A wire clamp needs its screw. All heights are from the top of the fixed copper tail that the tip presses on. A steel cage, tapped M5 x 0.8, rides on the screw; its thread spans 0.1 to 3.4 mm when the clamp is open and 5.5 to 8.8 mm when it is shut. The screw itself must not travel. Plastic shelves with their top face at 10.1 mm, 5.6 mm apart, catch it from below, and ledges at 13.6 mm stop it from above. The driver comes in through a well 7.5 mm across, which the screw must not pass.

Fitters tighten to 2 N m with a size 2 cross driver; a flat blade should work too. Indoor-type air inside a closed outdoor box, -30 to +70 °C. Volume is 800,000 a year.

2 N m on M5 gives about 2 / (0.2 x 0.005) = 2000 N, or 141 MPa over the thread's 14.2 mm². Cold-headed 23MnB4, hardened and zinc plated, takes that easily.

The shank is 10.2 mm long, so the tip meets the tail just before the head would load the shelves. The thread runs over 9.4 mm of it and covers the cage's whole travel; a 0.5 mm chamfer at the tip starts it in the cage.

The head is 7.8 mm across, wider than the well, so the screw is captive. At 3.1 mm high it leaves 0.3 mm under the ledges. It upsets from about two diameters of the 4.48 mm wire. The cross recess is 2.4 mm deep, and a slot 1.1 mm wide and 1.2 deep runs right across for a flat blade.

The model, in FreeCAD:

```python
"""Terminal screw, head up. Z is 0 at the underside of the head, 10.2 mm above the top of the tail."""

import math

import FreeCAD as App
import Part
from FreeCAD import Vector

HEAD_D = 7.8
HEAD_H = 3.1
HEAD_R = 0.4
THREAD_D, PITCH, SHANK_L = 5, 0.8, 10.2
CROSS_L, CROSS_W, CROSS_DEPTH, SLOT_DEPTH, CONE_D, CONE_FOOT = 4.9, 1.1, 2.4, 1.2, 3.2, 2  # size 2 cross with straight wings
BLANK_D, TIP_CHAMFER = THREAD_D - 0.65 * PITCH, 0.5


def rounded(*points):
    """A polygon of (a, b) or (a, b, radius) corners, as a face in the XZ plane."""
    corners = [Vector(p[0], 0, p[1]) for p in points]
    bends = []
    for i, point in enumerate(points):
        corner = corners[i]
        if point[2:]:
            radius = point[2]
            back = (corners[i - 1] - corner).normalize()
            ahead = (corners[(i + 1) % len(corners)] - corner).normalize()
            half = back.getAngle(ahead) / 2
            reach = radius / math.tan(half)
            middle = corner + (back + ahead).normalize() * (radius / math.sin(half) - radius)
            bends.append((corner + back * reach, middle, corner + ahead * reach))
        else:
            bends.append((corner,))
    edges = []
    for i, bend in enumerate(bends):
        edges.append(Part.LineSegment(bends[i - 1][-1], bend[0]).toShape())
        if len(bend) == 3:
            edges.append(Part.Arc(*bend).toShape())
    return Part.Face(Part.Wire(edges))


def recess(length, width, depth):
    """A centred box, sunk from the top of the head."""
    return Part.makeBox(length, width, depth, Vector(-length / 2, -width / 2, HEAD_H - depth))


r = THREAD_D / 2
profile = rounded((0, -SHANK_L), (r - TIP_CHAMFER, -SHANK_L), (r, TIP_CHAMFER - SHANK_L), (r, -PITCH), (BLANK_D / 2, -PITCH), (BLANK_D / 2, 0, 0.2),
                  (HEAD_D / 2, 0, 0.2), (HEAD_D / 2, HEAD_H, HEAD_R), (CONE_D / 2, HEAD_H), (CONE_FOOT / 2, HEAD_H - CROSS_DEPTH), (0, HEAD_H - CROSS_DEPTH))
screw = profile.revolve(Vector(0, 0, 0), Vector(0, 0, 1), 360)

cross = recess(CROSS_L, CROSS_W, CROSS_DEPTH).fuse(recess(CROSS_W, CROSS_L, CROSS_DEPTH)).removeSplitter()
screw = screw.cut(cross).removeSplitter()
screw = screw.cut(recess(2 * HEAD_D, CROSS_W, SLOT_DEPTH)).removeSplitter()

result = screw
Part.show(result)
```
